Behind each hip of a wearable back support, a clamp holds two stacks of spring strips that run right through it, up and down. Its screw heads face rearward, where people brush past. Design their cover; 20 are needed a year.

Measure from the middle of the clamp's finger ends: x right, y up, z rearward.

- The clamp's body is 45 × 32 mm and lies ahead of z = 0.
- M3 threads, 7 mm deep, are in the finger ends at (±19, ±13.5).
- The clamp plate is 21.6 mm high and ends at z = -0.5. Its screw heads lie within x = ±22.5 and y = ±10.5, and reach z = 3.5.
- The stacks take up x = ±15.1. Where they leave at the top, their rear face is at z = -4; at the bottom it lies further forward.
- The strips must never rub on the cover.

The strips pass through the clamp, so this cannot be a closed box. It is a cap with a gap in its upper and lower walls, printed from PA12 powder, which needs no tool for such a shape.

The walls are 1.5 mm thick with 0.3 mm of play round the body, and reach 12 mm forward over the fingers. Each gap is 31.1 mm wide, which leaves 0.5 mm beside the stacks, and ends at z = -1.5, clear of their rear face.

Over the finger ends the cover is 7.5 mm thick and solid, so the countersunk screws pull on firm seats. Between them a pocket 21.4 mm high leaves a 2 mm roof, 2 mm clear of the screw heads. Above and below the heads it leaves 0.2 mm. The clamp plate ends just short of this pocket and does not enter it. The outer edge is rounded by 1 mm.

The part in CadQuery (millimetres):

```python
"""Leg cover. The finger ends, where the brief has z = 0, lie at z = 58 here."""

import cadquery as cq

SIDES = LEFT, RIGHT = -1, 1
BEAM_W = 11.1
LEG_PITCH = 19
LEG_STACKS = [s * LEG_PITCH / 2 for s in SIDES]
LEG_GAPS = [-LEG_PITCH, 0, LEG_PITCH]
THREAD = {3: (0.5, 2.5, 3.4), 4: (0.7, 3.3, 4.5), 5: (0.8, 4.2, 5.5)}
SUNK_HEAD = {3: (6.72, 1.86, 2), 4: (8.96, 2.48, 2.5)}  # ISO 10642
WEB_H = 32
CARRIER_W, CARRIER_R = 45, 1.5
RIB_Z = 48
FINGER_Z = 58
CLAMP_GAP = 22
CLAMP_Z = 57.5
LEG_COVER_SCREWS = [(x, s * 13.5) for x in LEG_GAPS[::2] for s in SIDES]
LEG_COVER_Z = 65.5
SIDE_PLAY = 0.5
LEG_SPAN = LEG_STACKS[-1] + BEAM_W / 2 + SIDE_PLAY


def countersunk(points, d):
    """Holes for countersunk screws at the current locations."""
    return points.cskHole(THREAD[d][2], SUNK_HEAD[d][0], 90)


def block_below(width, depth, z):
    return cq.Workplane("XY", origin=(0, 0, z)).rect(width, depth).extrude(-WEB_H)


def make_leg_cover():
    wall, play = 1.5, 0.3
    cover = (
        cq.Workplane("XY", origin=(0, 0, RIB_Z - 2))
        .rect(CARRIER_W + 2 * (wall + play), WEB_H + 2 * (wall + play))
        .extrude(LEG_COVER_Z - RIB_Z + 2)
        .edges("|Z")
        .fillet(3)
        .faces(">Z")
        .edges()
        .fillet(1)
    )
    pocket = (
        block_below(CARRIER_W + 2 * play, WEB_H + 2 * play, FINGER_Z)
        .edges("|Z")
        .fillet(CARRIER_R)
    )
    cover = (
        cover.cut(pocket)
        .cut(block_below(2 * LEG_SPAN, 2 * WEB_H, CLAMP_Z - 1))
        .cut(block_below(CARRIER_W + 2 * play, CLAMP_GAP - 0.6, LEG_COVER_Z - 2))
    )
    screws = (
        cover.faces(">Z")
        .workplane(origin=(0, 0, LEG_COVER_Z))
        .pushPoints(LEG_COVER_SCREWS)
    )
    return countersunk(screws, 3)


result = make_leg_cover()
```
